- Closes the lower end of a tube that hangs in a cell culture, so that a reusable oxygen probe can measure without touching the liquid.
- Tube: polystyrene, 20 mm outside, 17 mm inside, cut square.
- Probe: 12 mm across, flat-ended. Once screwed home, it stands 2 mm beyond the tube's end and must be in firm contact with the closure.
- Oxygen has to pass through the closure to the probe; liquid and germs must not.
- A cable tie 2.5 mm wide holds the closure, 14 mm above the tube's end.
- Warm culture up to 45 °C, constant stirring, one irradiation, then discarded.
- One per vessel: 500 a year with new stations, plus some tens for each station in use.

Few elastic materials let oxygen through as readily as silicone, and it also stands irradiation. A cap pressed in one piece has no seam between the soft sleeve and the measuring skin.

That skin is 0.6 mm thick, thin for the sake of response. The probe pushes it out by 2 mm and so lifts it off the tube's end; it is held only where it joins the sleeve, at the tube's outside. That leaves a free ring 4 mm wide round the probe. The ring stretches from 4 to 4.5 mm, about 12 percent, which silicone bears easily and which keeps the skin tight on the probe. Response time remains to be tested.

The sleeve's bore is 19.4 mm, so it grips the 20 mm tube with 3 percent stretch. Its wall is 2.8 mm or more, thick enough to spread the tie's pressure. With 25 mm of overall length there is ample sleeve on both sides of the tie. The outside widens from 25 to 26 mm towards the mouth, where the mould parts.

CAD program (CadQuery, mm):

```python
"""Membrane cap."""

import cadquery as cq

DIP_D = 10
SLEEVE_D = 20

CAPS = {"Well tip": (DIP_D - 0.4, 7, 7.5, 22, 1), "Membrane cap": (SLEEVE_D - 0.6, 12.5, 13, 25, 0.6),
        "Port cap": (6.3, 4.8, 5, 16, 1.5), "Well stopper": (6.9, 5.5, 11, 11, 3)}
name = "Membrane cap"

d, tip, mouth, length, floor = CAPS[name]

result = (
    cq.Workplane("XZ")
    .polyline([(0, -floor), (tip, -floor), (mouth, length - floor), (d / 2, length - floor), (d / 2, 0), (0, 0)])
    .close()
    .revolve(360, (0, 0, 0), (0, 1, 0))
    .faces("<Z")
    .edges()
    .fillet(2)
)
```
